The electrics of a benchtop robot stand on a 3 mm aluminium tray that slides in from the rear. At the front, two keepers must hold it down without any tool reaching in there.

Each keeper stands on a flat steel bar, 25 mm wide and 8 mm thick, over a tapped M4 hole. Take that hole's axis and the bar's top as datum. The tray lies on the bar. Its slot is 8 mm wide, flares to 18 mm at the mouth, and ends 4.5 mm past the axis. The tray may arrive about 1 mm high.

The loaded tray weighs about 4 kg. Allow 50 N upward on each keeper for a transport knock. It is dry inside the base. We need 600 a year.

The tray must slide freely yet stay down, so the keeper is a headed bush that an M4 screw clamps to the bar, not to the tray. The neck is 3.3 mm high, which leaves 0.3 mm over the 3 mm sheet. At 7 mm across it has 0.5 mm each side in the slot.

The head is 13 mm across and laps the slot's edges by 2.5 mm each side. Its underside rises 1 mm towards the rim, so a tray that arrives up to 1.3 mm high is led down under it. A 4.2 mm bore passes the screw, whose 7 mm head bears on the flat top.

Every surface is round, so it is turned from 14 mm bar and faced to length. Free-cutting brass suits that and needs no coating in a dry base. The 50 N load is trivial for the head and for an M4 screw.

The model, in CadQuery:

```python
"""Tray keeper."""

import cadquery as cq

TRAY_T = 3
KEEPER_OUT, KEEPER_IN = [(7, 0), (7, TRAY_T + 0.3), (11, TRAY_T + 0.3), (13, TRAY_T + 1.3), (13, 5.5)], [(4.2, 0), (4.2, 5.5)]


def turned(outside, inside):
    """Revolves outlines of (diameter, height) about Z."""
    return (
        cq.Workplane("XZ")
        .polyline([(d / 2, z) for d, z in outside + inside[::-1]])
        .close()
        .revolve(360, (0, 0), (0, 1))
    )


def make_tray_keeper():
    return turned(KEEPER_OUT, KEEPER_IN)


result = make_tray_keeper()
```
